The nose cone of a UAV's propeller must run true at 7,500 rpm and lead air smoothly into the cowl; 60 a year. Counting forward from the hub face, a backplate 84 mm across ends at 2 mm and carries a spigot of 80.3 mm up to 4 mm; the two-bladed propeller fills 4 to 28 mm, with blades about 38 mm wide where they leave the cone; and the crankshaft's nose ends at 36 mm with an M4 thread on the axis, for a cap screw 70 mm long.

Balance matters most, so the cone is turned from aluminium bar, inside and out, and centred by a bore of 80.4 mm on the backplate's spigot. The single M4 screw on the axis adds no imbalance.

The outside starts at the backplate's 84 mm and closes to a 10 mm tip at 102 mm. The wall is 1.5 mm. The slots cut the rim into two lobes 29 mm long, which spinning bends outward. Reckoned as flat strips, they see 3 x 2,700 x 33² x 29² / (42 x 1.5) = 118 MPa at their root, and their curve lowers that. 6061-T6 bar yields at about 240 MPa, so handling and turning set that wall, not strength. The front 24 mm stay solid: the screw's head sits in a 7.5 mm counterbore at 95 mm, below the tip, and its end reaches 11 mm into the crankshaft.

Two slots are milled from the open end, 42 mm wide and up to 31 mm, which leaves about 2 mm beside each blade and 3 in front of it. Their corners have 8 mm radii, so no crack starts there. The outside is polished.

The model, in build123d:

```python
"""Spinner."""

from math import hypot
from build123d import *

CLEAR = {2: 2.1, 2.2: 2.5, 3: 3.4, 4: 4.5, 5: 5.5, 6: 6.6, 8: 8.2}  # clearance holes
SPINNER_R, SPINNER_L, SPINNER_TIP, SPINNER_WALL, SPINNER_SLOT = 42, 102, 5, 1.5, (42, 31, 8)  # slot: width, top, corner radius
SPINNER_BORE, SPINNER_SEAT = 78, 95
BACKPLATE_RIM = 2


def spaced(a, b, count):
    return [a + (b - a) * k / (count - 1) for k in range(count)]


def spinner_r(z):
    """The spinner's radius at z from the hub face; its own base lies at BACKPLATE_RIM."""
    return SPINNER_TIP + (SPINNER_R - SPINNER_TIP) * (1 - (z / SPINNER_L) ** 1.7)


def patch(x0, x1, y0, y1, r=0):
    """A rectangle between its edges, with round corners."""
    with BuildSketch() as sketch:
        with Locations(((x0 + x1) / 2, (y0 + y1) / 2)):
            RectangleRounded(abs(x1 - x0), abs(y1 - y0), r) if r else Rectangle(abs(x1 - x0), abs(y1 - y0))
    return sketch.face()


def through(at, face, low, high):
    """What a cutter takes: the face, laid on a place, from low to high along its z."""
    return Solid.extrude(face.moved(Pos(0, 0, low)), (0, 0, high - low)).moved(at)


FRONT_VIEW = Plane.YZ.location
SPINNER_SPIGOT = SPINNER_R - 1.8


def spinner_profiles():
    """Outside from the base to the tip, and inside from the floor to the base, as (r, z)."""
    outside = [(spinner_r(z), z) for z in spaced(BACKPLATE_RIM, SPINNER_L, 11)]
    inside = [(spinner_r(z) - SPINNER_WALL * hypot(1, spinner_r(z) - spinner_r(z + 1)), z) for z in spaced(SPINNER_BORE, 16, 7)]
    return outside, inside + [(SPINNER_SPIGOT, 7)]


outside, inside = spinner_profiles()
width, top, r = SPINNER_SLOT
with BuildPart() as spinner:
    with BuildSketch(Plane.XZ):
        with BuildLine():
            Spline(outside)
            Polyline(outside[-1], (0, SPINNER_L), (0, SPINNER_BORE), inside[0])
            Spline(inside)
            Polyline(inside[-1], (SPINNER_SPIGOT, BACKPLATE_RIM), outside[0])
        make_face()
    revolve(axis=Axis.Z)
    with Locations((0, 0, SPINNER_L)):
        CounterBoreHole(CLEAR[4] / 2, 3.75, SPINNER_L - SPINNER_SEAT)
    add(through(FRONT_VIEW, patch(-width / 2, width / 2, -2 * r, top, r), -60, 60), mode=Mode.SUBTRACT)

result = spinner.part
```
